Needed: the lower plate that holds four removable arms against the deck of a small quadcopter. 2,000 a year. Dimensions in mm from the craft's centre, nose toward -y.

1. The arms are 4 thick and run 43° from the cross axis. M2 screws pass up through this plate and each arm into the 2 mm deck, 15 and 28 from the centre.
2. Front and rear arm roots leave a channel 11 wide across the craft. A battery strap 10 wide runs through it, over this plate, and round a pack 30 wide below.
3. Four more screw heads, 4.7 across, sit under the deck, 18.0 ahead, behind and to each side. They must be reachable with this plate fitted.
4. A knock on one arm's tip brings 3.5 N m to its outer screw.

Arms have to be clamped at eight screws while a strap passes through the middle and four other screws stay in reach. A plate routed from 1.5 mm phenolic laminate does this.

Its waist is 30 mm wide, the same as the pack, so the strap drops straight down the pack's sides. That width also leaves the two side screws uncovered, as their heads start 15.7 mm out. For the front and rear ones I cut 5 mm holes, which pass the 4.7 mm heads.

A lobe 10 mm wide follows each arm past its outer screw. There the arm is held on both faces. How well the joint bears the knock is to be tested.

The screw holes are 2.2 mm, a clearance fit. An 8 x 14 mm window lightens the middle.

The part in build123d (millimetres):

```python
"""Clamp plate. Clamps the arm roots from below; the strap runs over its waist."""

from math import cos, radians, sin, tan
from build123d import *

ARM_ANGLE = 43  # from the cross axis
M2_CLEAR = 2.2
LEAD_IN = 0.3  # bevel on the outer edges, above and below
BATTERY_W = 30
CLAMP_T = 1.5
ARM_SCREWS = (15, 28)  # along the arm
PLATE_WINDOW_R = 2
CLAMP_LOBE_AT, CLAMP_LOBE_W, CLAMP_END_Y, CLAMP_KEYHOLE = 32.5, 10, 22, 5
CLAMP_WINDOW_W, CLAMP_WINDOW_L = 8, 14
STACK_HOLES, STACK_TURN = 25.5, 45  # control board: 25.5 x 25.5, one corner forward


def turned(x, y, angle):
    """The point (x, y) turned about the origin."""
    a = radians(angle)
    return x * cos(a) - y * sin(a), x * sin(a) + y * cos(a)


def on_arm(along, across=0):
    """A point of the rear left arm, in plan."""
    return turned(along, across, ARM_ANGLE)


def arm_edge(across, x=None, y=None):
    """Where a line beside the rear left arm's axis reaches that x or y."""
    slope, rise = tan(radians(ARM_ANGLE)), across / cos(radians(ARM_ANGLE))
    return (x, x * slope + rise) if y is None else ((y - rise) / slope, y)


def fourfold(x, y):
    return [(x, y), (-x, y), (-x, -y), (x, -y)]


def rounded_outline(corners):
    """A face from corners (x, y, radius)."""
    with BuildSketch() as outline:
        with BuildLine():
            Polyline(*[c[:2] for c in corners], close=True)
        make_face()
        for x, y, radius in corners:
            if radius:
                fillet(outline.vertices().sort_by_distance((x, y, 0))[0], radius)
    return outline.sketch


def both_sides(corners):
    """The corners of the +x side, from front to rear, and their mirror images."""
    return corners + [(-x, y, radius) for x, y, radius in reversed(corners) if x]


ARM_SCREW_PLACES = [p for along in ARM_SCREWS for p in fourfold(*on_arm(along))]
BOARD_HOLES = fourfold(STACK_HOLES / 2, STACK_HOLES / 2)
STACK_PLACES = [turned(x, y, STACK_TURN) for x, y in BOARD_HOLES]


def laminate(outline, thickness):
    """A routed blank, with both its edges bevelled."""
    with BuildPart() as blank:
        extrude(outline, thickness, dir=(0, 0, 1))
        chamfer(blank.edges().group_by(Axis.Z)[0] + blank.edges().group_by(Axis.Z)[-1], LEAD_IN)
    return blank.part


def clamp_plate_outline():
    quarter = [
        (*arm_edge(-CLAMP_LOBE_W / 2, x=BATTERY_W / 2), 2),
        (*on_arm(CLAMP_LOBE_AT, -CLAMP_LOBE_W / 2), 4),
        (*on_arm(CLAMP_LOBE_AT, CLAMP_LOBE_W / 2), 4),
        (*arm_edge(CLAMP_LOBE_W / 2, y=CLAMP_END_Y - 4), 2),
        (CLAMP_KEYHOLE, CLAMP_END_Y + 1, 4),
    ]
    return rounded_outline(both_sides([(x, -y, r) for x, y, r in quarter[::-1]] + quarter))


with BuildPart() as plate:
    add(laminate(clamp_plate_outline(), CLAMP_T))
    with BuildSketch():
        RectangleRounded(CLAMP_WINDOW_W, CLAMP_WINDOW_L, PLATE_WINDOW_R)
    extrude(amount=CLAMP_T, mode=Mode.SUBTRACT)
    with Locations(*ARM_SCREW_PLACES):
        Hole(M2_CLEAR / 2)
    with Locations(*STACK_PLACES[::2]):  # a key reaches the front and the rear stack screw
        Hole(CLAMP_KEYHOLE / 2)

result = plate.part
```
